- Carries the idler wheel of a toothed belt at the end of a rail, and shifts 5 mm either way to set the belt's tension.
- Datum: middle of the rail tube's end; x outward, y sideways.
- Tube: 80 × 50 mm, 8 mm wall. The plate lies on the inside of its lower wall, under an 8 mm nut plate with four M6 screws at x = -60 and -20, y = ±18. These stay put.
- Idler axle, M10, at (50, -45). The belt's middle runs 25 mm below the plate.
- Belt pull on the axle: 1,000 N toward the tube.
- A tensioning block is held by M5 screws at (24, -52) and (24, -20); its screw pushes it outward with 1,000 N, 14 mm above the plate.
- A wheel guard needs M5 threads at (90, -45) and (50, -5); an M30 distance sensor stands at (145, -10).
- Outdoors. One a year.

To slide and still hold square, the plate has a tongue that reaches 80 mm into the tube. It is 63 mm wide in a 64 mm inside, so the tube's walls guide it while the belt pulls 45 mm off centre.

Four slots, 20 × 10 mm, let it shift past the fixed M6 screws, which then clamp it between tube wall and nut plate. On the idler's side the wide part starts 6 mm outside the tube, so 5 mm of inward travel still leaves 1 mm.

The pull 30 mm below the plate's middle and the push 19 mm above it make 49 N m. The weakest section is across two slots, 43 × 10 mm, and sees 68 MPa. Unwelded 6061-T6 takes that; a 5 mm plate would be near its yield.

The outer part is 92 mm wide and ends at x = 175. Laser cutting makes outline and slots in one go; the threads follow by hand.

The model, in build123d:

```python
"""Idler plate."""

from build123d import *

Z = Vector(0, 0, 1)
SIDES = (-1, 1)
CLEAR = {3: 3.4, 4: 4.5, 5: 5.5, 6: 6.6, 8: 9, 10: 11, 12: 13.5}  # ISO 273 medium holes
PLATE = 10
RAIL_HALF = 1150
RAIL_W = 80
RAIL_WALL = 8
IDLER_X = 1200
LOOP_Y = -45
TAKE_UP = 5
JACK_X = 1174
JACK_SCREWS = (-52, -20)
TONGUE_SCREWS = [(x, s * 18) for x in (1090, 1130) for s in SIDES]
NIP_SCREWS = [(40, 0), (0, 40)]
RIGHT_SONAR = (1295, -10)
UP = (Align.CENTER, Align.CENTER, Align.MIN)


def facing(spot, way):
    """The place at spot whose z axis points along way."""
    return Plane(Vector(spot), z_dir=way).location


def on_z(z, spots):
    return [(x, y, z) for x, y in spots]


def boss(spots, way, d, length, mode=Mode.ADD):
    with Locations(*[facing(spot, way) for spot in spots]):
        Cylinder(d / 2, length, align=UP, mode=mode)


def drill(spots, way, d, depth):
    boss(spots, way, d, depth, Mode.SUBTRACT)


def plane_z(z):
    return Plane.XY.offset(z)


def prism(plane, points, amount, radius=0, mode=Mode.ADD):
    with BuildSketch(plane) as outline:
        Polygon(*points, align=None)
        if radius:
            fillet(outline.vertices(), radius)
    extrude(outline.sketch, amount, dir=plane.z_dir, mode=mode)


def pad(plane, spots, w, h, radius, amount, mode=Mode.ADD):
    with BuildSketch(plane) as outline, Locations(*spots):
        RectangleRounded(w, h, radius)
    extrude(outline.sketch, amount, dir=plane.z_dir, mode=mode)


def window(plane, spots, w, h, radius, amount):
    pad(plane, spots, w, h, radius, amount, Mode.SUBTRACT)


def end_plate(s, length, ys):
    """The plate at the end s of the rail, with the tongue that lies in the tube. Its origin is at the tube's end, midway across, on the inside of the lower wall: 17 below the tube's middle."""
    tongue, gap = RAIL_W / 2 - RAIL_WALL - 0.5, s * (TAKE_UP + 1)
    prism(plane_z(0), [(-s * 80, -tongue), (gap, -tongue), (gap, ys[0]), (s * length, ys[0]), (s * length, ys[1]), (s * 20, ys[1]), (s * 20, tongue), (-s * 80, tongue)], PLATE)


with BuildPart() as plate:
    end_plate(1, 175, (-70, 22))
    with Locations((-RAIL_HALF, 0, 0)):
        drill([(IDLER_X, LOOP_Y, 0)], Z, 10, PLATE)
        drill([(IDLER_X + x, LOOP_Y + y, 0) for x, y in NIP_SCREWS], Z, 5, PLATE)
        drill(on_z(0, [RIGHT_SONAR]), Z, 30.5, PLATE)
        drill([(JACK_X, y, 0) for y in JACK_SCREWS], Z, CLEAR[5], PLATE)
    window(plane_z(0), [(x - RAIL_HALF, y) for x, y in TONGUE_SCREWS], 2 * TAKE_UP + PLATE, PLATE, 4, PLATE)

result = plate.part
```
